The nose of a robot vacuum cleaner rides on a small trailing roller. Design the swivelling piece that carries it. Datum: the swivel axis at the floor; y forward, z up, in mm.
- Roller: acetal, 26 diameter, 24 wide, axis at y −8, z 13. It turns on a steel pin, 3 by 30, knurled over the last 2.5 at one end.
- Swivel stem: steel, 5 diameter, knurled from z 28 to 34. Its head, 7 diameter and 1.5 thick, lies under z 27. The stem turns in the chassis and must not turn in this piece.
- The chassis bears down from the flat roof of the well, at z 35.
- The round well is 47 across, and the piece turns endlessly in it.
- Load: 32 N up through the roller when the robot is set down nose first.
- Hair and grit get in, so leave few gaps for them. 500,000 a year.

Acetal suits a piece that rubs on the chassis above. The roller's ends beside it are acetal too, and acetal wears faster on itself and may squeak; that is tolerable here, as they bring only side thrust and the pin carries the load. The stem's knurl bites into this piece. It is moulded, with a slide pin on each side for the axle's holes.

A round bowl of 44 mm fills most of the well and leaves about 1.3 mm all round, so little hair gets in. The roller sits in a bay open below and behind, with 0.4 to 0.5 mm at each end and 1 mm above, but only 0.3 to 0.4 mm at the edge of the stem's head. The bowl is hollow round the bay, with skins of 1.8 to 2 mm, so no section is thick.

Cheeks 2.9 mm thick reach below the bowl to hold the axle in 2.98 mm holes. The stem is pressed into a 4.94 mm hole, 7.8 mm long. The load acts 8 mm off the stem: 32 × 8 = 256 N mm, which is about 5 MPa on the bore's ends (6M/dL²). The hub, 9.4 mm across, ends 0.2 mm under the well's roof and takes the thrust there.

The part in CadQuery (millimetres):

```python
"""Caster fork."""

import math
import cadquery as cq


def polar(r, bearing, about=(0, 0)):
    """A point at a bearing from the nose, positive to the right."""
    return about[0] + r * math.sin(math.radians(bearing)), about[1] + r * math.cos(math.radians(bearing))


def bearing(a, b):
    return math.degrees(math.atan2(b[0] - a[0], b[1] - a[1]))


WALL = 2
THIN = 1.8
DRAFT = 0.55
PRESS = 0.02  # of knurled pins in mouldings; the crests bed in 0.1 further than drawn
CASTER_TRAIL = 8
ROLLER_D = 26
ROLLER_W = 24
CASTER_AXLE_HOLE = 3 - PRESS
STEM_D = 5
STEM_Z = (27, 48)  # under the fork's roof, over the socket


def belt(*circles):
    """The outline that a belt takes round circles (centre, radius), given clockwise."""
    pairs = list(zip(circles, circles[1:] + circles[:1]))
    ways = [bearing(a, b) - math.degrees(math.acos((ra - rb) / math.dist(a, b))) for (a, ra), (b, rb) in pairs]
    outline = cq.Workplane("YZ").moveTo(*polar(circles[0][1], ways[0], circles[0][0]))
    for (_, (b, rb)), way, after in zip(pairs, ways, ways[1:] + ways[:1]):
        outline = outline.lineTo(*polar(rb, way, b)).threePointArc(
            polar(rb, way + (after - way) % 360 / 2, b), polar(rb, after, b)
        )
    return outline.close()


roof, half = STEM_Z[0], ROLLER_W / 2 + 0.4
back, front = -30, ROLLER_D / 2 - CASTER_TRAIL + 1.2


def bay(top, bottom, by=0):
    """The roller's bay, grown all round, widening downwards by the draft."""
    outline = cq.Sketch().rect(2 * (half + by), front - back + 2 * by).vertices().fillet(3 + by)
    return (
        cq.Workplane("XY", origin=(0, (back + front) / 2, top))
        .placeSketch(outline)
        .extrude(bottom - top, taper=-DRAFT)
    )


cup = (
    cq.Workplane("XZ")
    .polyline([(0, 15), (22, 15), (22.2, roof + WALL), (0, roof + WALL)])
    .close()
    .revolve(360, (0, 0), (0, 1))
    .faces("<Z")
    .edges()
    .fillet(4)
)
hollow = (
    cq.Workplane("XZ")
    .polyline([(0, 16.8), (20.2, 16.8), (20.4, roof + 3), (0, roof + 3)])
    .close()
    .revolve(360, (0, 0), (0, 1))
    .faces("<Z")
    .edges()
    .fillet(2.2)
    .cut(bay(roof + 3, 14, THIN))
)

# cheeks for the axle
cheeks = (
    belt(
        ((-CASTER_TRAIL, ROLLER_D / 2), 3.6),
        ((-CASTER_TRAIL - 4, 15.6), 1),
        ((-CASTER_TRAIL + 4, 15.6), 1),
    )
    .extrude(half + 3, both=True)
    .cut(bay(17, 8, 0.1))
)

pad = cq.Workplane("XY", origin=(0, 0, roof + WALL)).circle(9.4 / 2).extrude(34.8 - roof - WALL, taper=DRAFT)
stem_hole = cq.Workplane("XY", origin=(0, 0, roof)).circle((STEM_D - 0.06) / 2).extrude(35 - roof)
axle_hole = (
    cq.Workplane("YZ")
    .moveTo(-CASTER_TRAIL, ROLLER_D / 2)
    .circle(CASTER_AXLE_HOLE / 2)
    .extrude(20, both=True)
)

result = (
    cup.cut(hollow)
    .union(cheeks)
    .cut(bay(roof, 8))
    .union(pad)
    .cut(stem_hole)
    .cut(axle_hole)
)
```
